An arm's upper link is a thin aluminium tube, bonded into a housing at each end. Eight M3 sunk screws also come in radially there, 6.5 mm from the tube's end, and the tube's wall of 1.6 mm is too thin to hold a thread. Design the piece inside the tube that they pull on. The tube is bored to 66.8 mm for the last 13 mm, then steps down to 66. The longer screws end 29.4 mm from the axis, and the shorter ones at 29.9.

The same piece holds the end of a 6 mm bar that carries the wiring. The bar runs parallel to the axis, 25 mm off it, and ends 13 mm inside the tube. One end takes an M3 cap screw, the other has a 3.3 mm pin. Leave at least 35 mm clear in the middle for wires and for tilting the bar out. The bond carries the arm's load, and the screws only clamp. It works in vacuum, from -20 to +60 °C. We need 12 a year.

This is a nut in the form of a ring. It is 13 mm long, to fill the bored end up to the step, and 66.72 mm across, so it slides in with 0.08 mm of play. I turn it from 7075 tube, whose threads are stronger than those of a softer alloy.

The bore is 57 mm. That leaves a wall of almost 4.9 mm, so even the shorter screws have about 3.5 mm of thread, more than their own diameter, and none reaches the inside.

The bar needs a face to stand on, so the inner end closes to a web 3 mm thick with a 40 mm opening. One 3.4 mm hole, 25 mm off the axis, serves either end of the bar: it clears the M3 screw and takes the 3.3 mm pin. The screw's 5.5 mm head fits inside the 57 mm bore with 0.75 mm to spare. So both ends of the tube get the same piece.

The model, in CadQuery:

```python
"""Tube insert. The nut ring inside each end of the tube, with a web that holds the lacing bar.

z = 0 is the plane of the radial screws, 6.5 inside the tube's end, and the web lies toward +z.
"""

import cadquery as cq

EDGE = 0.3  # lead-in chamfer
FIT = 0.04  # play on each side of the insert
CLEAR = {2: 2.4, 2.5: 2.9, 3: 3.4, 4: 4.5, 5: 5.5, 6: 6.6}
TUBE_SCREWS = 8
INSERT_D, INSERT_BORE, INSERT_L = 66.8, 57, 13
WEB_T, WEB_BORE = 3, 40  # at the inner end of each insert
LACING_R = 25


def tube_screws(d, hole_d, depth):
    """Drills for the radial screws, going inward from a round wall of diameter d."""
    drill = cq.Workplane("YZ", origin=(d / 2, 0, 0)).circle(hole_d / 2).extrude(-depth)
    drills = cq.Workplane("XY")
    for k in range(TUBE_SCREWS):
        drills = drills.add(drill.rotate((0, 0, 0), (0, 0, 1), 360 * k / TUBE_SCREWS))
    return drills.combine()


top = INSERT_L / 2
bore = cq.Workplane("XY", origin=(0, 0, -top)).circle(INSERT_BORE / 2).extrude(INSERT_L - WEB_T)

ring = (
    cq.Workplane("XY", origin=(0, 0, -top))
    .circle(INSERT_D / 2 - FIT)
    .circle(WEB_BORE / 2)
    .extrude(INSERT_L)
    .cut(bore)
)

# every round edge but the inner corner between bore and web
ring = (
    ring.edges("%CIRCLE")
    .filter(lambda e: not (abs(e.radius() - INSERT_BORE / 2) < 0.01 and e.Center().z > 0))
    .chamfer(EDGE)
)

ring = ring.cut(tube_screws(INSERT_D, 3, 6))
lacing = cq.Workplane("XY", origin=(LACING_R, 0, top)).circle(CLEAR[3] / 2).extrude(-WEB_T)

result = ring.cut(lacing)
```
